In the shins and upper arms of a walking robot, a servo has to be held at the end of a riveted limb and stay replaceable. With the servo's shaft as datum (mm), its case runs from 10 on one side to 30 on the other, is 20.1 wide and 40 between the two end faces, and takes 2 mm screws in each end face 20 along, 7 either side, and 27 along in the middle; a 20 mm horn turns 1.55 beyond each end face, and the fork on those horns leaves the room free to 14 either side of the case's middle. The limb's next bracket offers a flat web 35.5 along, 22.5 wide, with 2 mm rivets on a 14 circle at 45 degrees, two 2 mm jig pins 14 either side of the middle and an 8 mm hole for a cable tie; the servo stalls at 1.67 N m, and 4,000 a year are wanted.

Stall torque has to pass from the servo's case into a riveted web, and the servo must still come out with a screwdriver. I fold a U from 1.5 mm 5052-H32, whose two cheeks lie on the case's end faces.

They stand 40.6 mm apart inside, 0.3 mm a side, to allow for coat and bend scatter, and the screws draw them in. Each cheek is 22.5 mm wide and ends in a full round 10.5 mm from the shaft, just short of the horn's 10 mm radius.

Six screws hold the case, and at stall the worst carries about 47 N. A cheek is weakest at its bend, 14.9 mm wide; even one cheek alone would see 1,670 / (1.5 x 14.9² / 6) = 30 MPa.

The web would twist first, so a lip runs along each side. The lips are 4.5 mm high, which stops them 1 mm short of the case's end. Rivet holes are drilled after bending, and two pin holes line the webs up for riveting.

The part in build123d (millimetres):

```python
"""Servo saddle. Upper arms and shins, in the frame of the servo that it holds."""

import itertools
import math
from build123d import *

SHEET = 1.5  # brackets and frame; every inside bend radius equals the thickness
BEND = 2 * SHEET  # outside radius of a bracket's bend
SEAT_PLAY = 0.3  # on each side of a servo's case in its bracket; the coat leaves 0.24 for the scatter of the bends, and the screws draw the cheeks in
M2_CLEAR = 2.4
CHEEK_SCREW_HOLE = 2.3  # 2.2 when coated, so that its screws centre and clock a cheek
NUT_HOLE = 4.2
RIVET_HOLE = 2.1
SERVO_FACE = 20
HORN_PCD = 14
MOUNT = 20  # from the shaft to the middle of the case's own hole circle
CHEEK = 22.5  # width of every round-ended cheek
CHEEK_HOLE = 8
FORK_REACH = 23  # from the joint's axis to the outside of the web
SADDLE_REACH = 35.5
SADDLE_END = 10.5  # the saddle's cheeks stop clear of the horn
WEB_LIP, LIP_GAP, LIP_RELIEF = 4.5, 0.5, 0.8  # height of a web's lips, the gap between their ends and the cheeks, and the slit that parts their bends
JIG_HOLE, JIG_HOLE_AT = 2, 14  # two pins through both webs line up fork and saddle for riveting
TIE_HOLE = 4
ON_EDGE = (Align.CENTER, Align.MIN)


def fold(face, at, heading, width, angle, thick=SHEET):
    """Adds a bend at the edge of a flat whose underside is the plane face, and gives the plane of the flange beyond it (y runs away from the bend)."""
    edge = face.location * Pos(*at) * Rot(0, 0, heading - 90)
    pivot = Pos(0, 0, 2 * thick if angle > 0 else -thick)
    with BuildSketch(Plane(edge * Pos(0, 0, thick / 2) * Rot(90, 0, 0))) as section:
        Rectangle(width, thick)
    line = Plane(edge * pivot)
    revolve(section.sketch, Axis(line.origin, line.x_dir * math.copysign(1, angle)), abs(angle))
    return Plane(edge * pivot * Rot(angle, 0, 0) * pivot.inverse())


def outline(points, radius=0, mode=Mode.ADD):
    """A polygon in the open sketch; a third number is that corner's own radius."""
    if sum(a[0] * b[1] - a[1] * b[0] for a, b in zip(points, [*points[1:], points[0]])) < 0:
        points = points[::-1]
    with BuildSketch(mode=Mode.PRIVATE) as shape:
        Polygon(*[p[:2] for p in points], align=None)
        for p in points:
            if r := (p[2] if len(p) > 2 else radius):
                fillet(shape.vertices().sort_by_distance((*p[:2], 0))[0], r)
    add(shape.sketch, mode=mode)


def both_sides(half):
    """A whole outline from its half at +x."""
    return [*half, *[(-p[0], *p[1:]) for p in reversed(half) if p[0]]]


def holes(d, points):
    with Locations(*points):
        Circle(d / 2, mode=Mode.SUBTRACT)


def horn_circle(x=0, y=0):
    return [(x + HORN_PCD / 2 * c, y + HORN_PCD / 2 * s) for c, s in ((1, 0), (0, 1), (-1, 0), (0, -1))]


def cheek(face, end, centre, ties=()):
    """A round-ended flange with the hole pattern of a horn."""
    with BuildSketch(face) as shape:
        Rectangle(CHEEK, end, align=ON_EDGE)
        with Locations((0, end)):
            Circle(CHEEK / 2)
        holes(CHEEK_HOLE, [(0, centre)])
        holes(CHEEK_SCREW_HOLE, horn_circle(0, centre))
        if ties:
            holes(TIE_HOLE, ties)
    extrude(shape.sketch, SHEET)


def flange(face, points, radius=0, nuts=(), clear=(), thick=SHEET):
    with BuildSketch(face) as shape:
        outline(points, radius)
        for d, spots in ((NUT_HOLE, nuts), (M2_CLEAR, clear)):
            if spots:
                holes(d, spots)
    extrude(shape.sketch, thick)


def tab(width, length, radius):
    return both_sides([(width / 2, 0, 0), (width / 2, length, radius)])


def lipped_channel(web, seat, hole, end, centre):
    """A fork or saddle: a web with a horn's circle of holes, two cheeks that stand seat from its middle, and a low lip along each side that all but meets them."""
    half, flat, lip = seat - SHEET, CHEEK / 2 - BEND, 2 * (seat - LIP_GAP)
    root = flat - LIP_RELIEF
    with BuildSketch(web) as shape:
        Rectangle(2 * half, 2 * flat)
        for x, y in itertools.product((1, -1), repeat=2):
            with BuildLine():
                SagittaArc((x * half, y * root), (x * half, y * flat), x * y * LIP_RELIEF / 3)
                Line((x * half, y * root), (x * half, y * flat))
            make_face(mode=Mode.SUBTRACT)
        holes(CHEEK_HOLE, [(0, 0)])
        holes(hole, WEB_HOLES)
        holes(JIG_HOLE, both_sides([(JIG_HOLE_AT, 0)]))
    extrude(shape.sketch, SHEET)
    for side in (1, -1):
        flange(fold(web, (0, side * flat), 90 * side, lip, 90), tab(lip, WEB_LIP - BEND, 0.4))
        cheek(fold(web, (side * half, 0), 90 - 90 * side, 2 * root, 90), end, centre)


FORK_WEB, SADDLE_WEB = (Plane((reach, 0, 0), (0, 0, 1), (-1, 0, 0)) for reach in (FORK_REACH, SADDLE_REACH))
WEB_HOLES = [tuple(at.position)[:2] for at in PolarLocations(HORN_PCD / 2, 4, 45)]
CASE_SEAT = SERVO_FACE + SEAT_PLAY

with BuildPart() as saddle:
    lipped_channel(SADDLE_WEB, CASE_SEAT, RIVET_HOLE, SADDLE_REACH - BEND - SADDLE_END - CHEEK / 2, SADDLE_REACH - BEND - MOUNT)

result = saddle.part
```
